Both side faces of a robot's upper arm are open: a belt drive lies on the left one, a cable run on the right. Each needs closing against grit and melt water.

Datum for either face: the elbow joint's axis on the casting, x along the arm toward the motor, z outward (mm).

- Gasket 1 thick when squeezed (1.2 free) and 2.5 wide, inside the outline round two circles: radius 46.5 at x = 0 and 44 at x = 199. It has an eye of diameter 11 round each thread in the casting.
- M4 threads in the casting at (125, ±38.5) and (224, ±28), and in the joint's flange at (-38, 0), z = 7.
- Joint flange on both faces: diameter 84, up to z = 11 with its screw heads.
- Left: the reducer's lid on that flange, diameter 66, up to z = 11; pulleys of diameter 52 at x = 0 and 55 at x = 175, up to z = 25.
- Right: a cable clip 27 wide, 110 from the axis, up to z = 27.2.
- Two faces per arm, two arms per machine, 5 machines: 20 a year.

The outline and the threads are symmetrical about x, so one shape can serve both faces if it clears the contents of each. That makes 20 of one piece instead of 10 each of two. It is still too few for a mould, so I print it in PA12 powder and paint it.

The cable clip sets the height. The dome stands 32 mm over the gasket with a 2.5 mm wall, which puts the inside crown at z = 30.5, or 3.3 mm above the clip. The pulleys then have 5.5 mm up to the crown, and the motor's one about 3 mm to the curve beside it.

Four posts run down to the gasket. The fifth stops at z = 7, on the joint's flange. No gasket lies under that one, and with a dry head melt water would creep past its screw to the inside. I therefore put this screw in with a ring of silicone sealant under its head, and a fresh one each time the cover has been off. Every head bears at z = 13, in an 8 mm well with a 1.5 mm wall round it. All five wells lie close to the rim, where the dome curves in. They open sideways there, so that no thin edge is left to break.

CAD program (build123d, mm):

```python
"""Upper arm cover."""

import math
from collections import namedtuple
from build123d import *

X, Y, Z = Vector(1, 0, 0), Vector(0, 1, 0), Vector(0, 0, 1)
PITCH = {3: 0.5, 4: 0.7, 5: 0.8, 6: 1, 8: 1.25, 10: 1.5, 12: 1.75, 16: 2, 40: 1.5}  # ISO 261, coarse; 40: cable glands
TAP_DRILL = {3: 2.5, 4: 3.3, 5: 4.2, 6: 5, 8: 6.8, 10: 8.5, 12: 10.2, 16: 14}
CLEAR = {3: 3.4, 4: 4.5, 5: 5.5, 6: 6.6, 8: 9, 10: 11}  # ISO 273, medium
COUNTERBORE = {3: 6.5, 4: 8, 5: 10, 6: 11, 8: 14}
DRILL_POINT = 118
LEAD_IN = 0.4
Cut = namedtuple("Cut", "kind at way d depth")


def cuts(kind, points, way, d, depth):
    return [Cut(kind, Vector(p), Vector(way), d, depth) for p in points]


def drilled_depth(cut):
    return cut.depth + (3 * PITCH[cut.d] if cut.kind == "blind tap" else 1.5 * (cut.kind == "blind ream"))


def on(point, z=Z, x=None):
    """A place at a point, with its own z along z."""
    z = Vector(z)
    return Plane(Vector(point), x_dir=x or (Y if abs(z.normalized().X) > 0.9 else X), z_dir=z).location


def around(diameter, count, start=0):
    return [(diameter / 2 * math.cos(a), diameter / 2 * math.sin(a)) for a in (math.radians(start + 360 * k / count) for k in range(count))]


def turned(points):
    """The solid that an outline of (radius, z) sweeps about z."""
    return Solid.revolve(Face(Wire.make_polygon([(r, 0, z) for r, z in points])), 360, Axis.Z)


def rod(start, way, d, length):
    return Solid.make_cylinder(d / 2, length, Plane(Vector(start), z_dir=way))


def machine(features):
    """Takes holes and seats out of the part that is being built."""
    for kind in dict.fromkeys(c.kind for c in features):
        tools = []
        for c in (c for c in features if c.kind == kind):
            r = c.d / 2
            side = [(r, 0), (r, c.depth), (0, c.depth)]
            if "blind" in kind:
                core = TAP_DRILL[c.d] / 2 if kind == "blind tap" else r - 0.1 * (kind == "blind ream")
                side = side[:2] + [(core, c.depth), (core, drilled_depth(c))] * (core < r) + [(0,
                    drilled_depth(c) + core / math.tan(math.radians(DRILL_POINT / 2)))]
            if kind == "seat":
                side = [(r + LEAD_IN, 0), (r, LEAD_IN)] + side[1:]
            if kind == "sink":
                side = [(r, 0), (0, r)]
            tools.append(on(c.at, c.way) * turned([(0, 0)] + side))
        add(tools, mode=Mode.SUBTRACT)


def outline(circles, inset=0.0, z=0.0):
    """A closed line, anticlockwise round circles (x, y, radius) and along their tangents; a negative radius is a hollow bend."""
    rings = [(Vector(x, y, z), r - inset) for x, y, r in circles]
    normals = []
    for (a, ra), (b, rb) in zip(rings, rings[1:] + rings[:1]):
        turn = math.atan2(b.Y - a.Y, b.X - a.X) - math.acos((ra - rb) / (b - a).length)
        normals.append(turn)
    edges = []
    for k, (centre, r) in enumerate(rings):
        first, last = normals[k - 1], normals[k]
        sweep = (last - first) % math.tau if r > 0 else -((first - last) % math.tau)
        p, m, q = (centre + Vector(math.cos(t), math.sin(t)) * r for t in (first, first + sweep / 2, last))
        ahead, r_ahead = rings[(k + 1) % len(rings)]
        edges += [Edge.make_three_point_arc(p, m, q), Edge.make_line(q, ahead + Vector(math.cos(last), math.sin(last)) * r_ahead)]
    return Wire(edges)


def slab(circles, z0, z1, inset=0.0):
    return Solid.extrude(Face(outline(circles, inset, z0)), Z * (z1 - z0))


def dome(circles, height, wall=0.0):
    """A cushion on an outline: upright at the rim and rounding over into its crown."""
    least, wires = min(r for _, _, r in circles if r > 0), []
    for rise, draw in ((0, 0), (0.22, 0.006), (0.43, 0.03), (0.62, 0.08), (0.78, 0.16), (0.9, 0.29), (0.97, 0.46), (1, 0.66)):
        inset = draw * (least - wall)
        wires.append(outline([(x, y, (r - wall) * (1 - draw) if r > 0 else r - wall - inset) for x, y, r in circles], z=rise * (height - wall)))
    return Solid.make_loft(wires)


Reducer = namedtuple("Reducer", "size flange thick bolts screw body output out_bolts out_count out_screw reach lid shaft bore hub end grams ratio lasting peak tilt")
SIZE_25, SIZE_20, SIZE_17 = (25, 104, 8, 95, 4, 84, 66, 56, 16, 5), (20, 84, 7, 76, 4, 66, 52, 44, 12, 4), (17, 70, 5, 62, 3, 54, 40, 34, 12, 3)
REDUCERS = {  # z = 0 is the flange's seat and the output lies reach below it; the input shaft has its key at hub and ends at end; grams of housing, output and input; torques in N m
    "J1": Reducer(*SIZE_25, 23, 15, 35, 29, 30.5, 37, (1020, 230, 250), 50, 72, 127, 258),
    "J2": Reducer(*SIZE_25, 35, 3, 14, 0, 18.5, 25, (890, 350, 260), 80, 113, 178, 156),
    "J3": Reducer(*SIZE_20, 27, 4, 14, 0, 18.5, 25, (570, 220, 190), 80, 61, 96, 91),
    "J4": Reducer(*SIZE_17, 14.5, 7, 22, 18, 17.5, 23, (310, 75, 75), 80, 19, 29, 64),
    "J5": Reducer(*SIZE_17, 20, 1.5, 8, 0, 12, 17, (280, 110, 70), 80, 19, 29, 64),
    "J6": Reducer(*SIZE_17, 15, 17, 18, 14, 27, 32, (450, 75, 75), 30, 12, 16, 64),
}
GASKET = 1
COVER_WALL = 2.5
WELL_LIP = 1
Cover = namedtuple("Cover", "fork side circles height screw on_face on_flange")  # on_face, on_flange: screws into the casting, and into the joint's flange
SHOULDER_COVER = [(0, 0, 56.5), (26, -95.5, -38), (90, -68, 21), (106, 0, 47.5)]
COVERS = {  # about the joint's axis, with x toward its motor
    "Left shoulder cover": Cover("J2", 1, SHOULDER_COVER, 34, 4, [(48, -56), (94, -82), (62, 44.5)], [180, 270]),
    "Right shoulder cover": Cover("J2", -1, [(x, -y, r) for x, y, r in SHOULDER_COVER[::-1]], 34, 4, [(48, 56), (94, 82), (62, -44.5)], [180, 90]),
    "Upper arm cover": Cover("J3", 1, [(0, 0, 46.5), (199, 0, 44)], 32, 4, [(125, 38.5), (125, -38.5), (224, 28), (224, -28)], [180]),
    "Left forearm cover": Cover("J5", 1, [(0, 0, 39.5), (126, 0, 43)], 20, 3, [(75, 36), (75, -36), (163, 0)], [90, 180, 270]),
    "Right forearm cover": Cover("J5", -1, [(0, 0, 39.5), (178, 0, 43.5), (200, 0, 30), (178, 0, 43.5)], 20, 3, [(100, 36), (100, -36), (224, 0)],
        [90, 180, 270]),
}


def cover_screws(name):
    """Each screw's place, and the height over the casting's face at which its boss ends."""
    c = COVERS[name]
    r = REDUCERS[c.fork]
    return [(x, y, GASKET) for x, y in c.on_face] + [(*around(r.bolts, 1, a)[0], r.thick) for a in c.on_flange]


def head_level(name):
    """Where the cover screws' heads bear."""
    return 13 if COVERS[name].screw == 4 else 8.6


def well_mouth(name, skin, x, y):
    """Opens a screw's well toward the rim, above the level at which its wall would thin to a feather edge."""
    c, axis = COVERS[name], Vector(x, y)
    r, rim = COUNTERBORE[c.screw] / 2, outline(c.circles).distance_to_with_closest_points(axis)[1]
    out = (rim - axis).normalized()
    lip = next(z for z in range(c.height, 0, -1) if skin.is_inside(axis + out * (r + WELL_LIP) + Z * z))
    return on(axis, out, Z) * slab([(z + r, 0, r - 0.1) for z in (lip, c.height)], 0, 4 * r)


name = "Upper arm cover"

c = COVERS[name]
skin = Pos(0, 0, GASKET) * dome(c.circles, c.height)
with BuildPart() as cover:
    add(Pos(0, 0, GASKET) * dome(c.circles, c.height, COVER_WALL))
    for x, y, seat in cover_screws(name):
        add(rod((x, y, seat if seat > GASKET else 0), Z, COUNTERBORE[c.screw] + 3, c.height), mode=Mode.SUBTRACT)
    r = REDUCERS[c.fork]
    add(rod((0, 0, 0), Z, r.body + 1, r.thick + r.lid + 0.5))
    room = cover.part
with BuildPart() as cover:
    add(skin)
    add(room, mode=Mode.SUBTRACT)
    # the post on the flange has no gasket under it: its screw goes in with sealant under the head
    machine(cuts("drill", [(x, y, 0) for x, y, _ in cover_screws(name)], Z, CLEAR[c.screw], c.height)
            + cuts("pocket", [(x, y, head_level(name)) for x, y, _ in cover_screws(name)], Z, COUNTERBORE[c.screw], c.height))
    add([well_mouth(name, skin, x, y) for x, y, _ in cover_screws(name)], mode=Mode.SUBTRACT)

result = cover.part
```
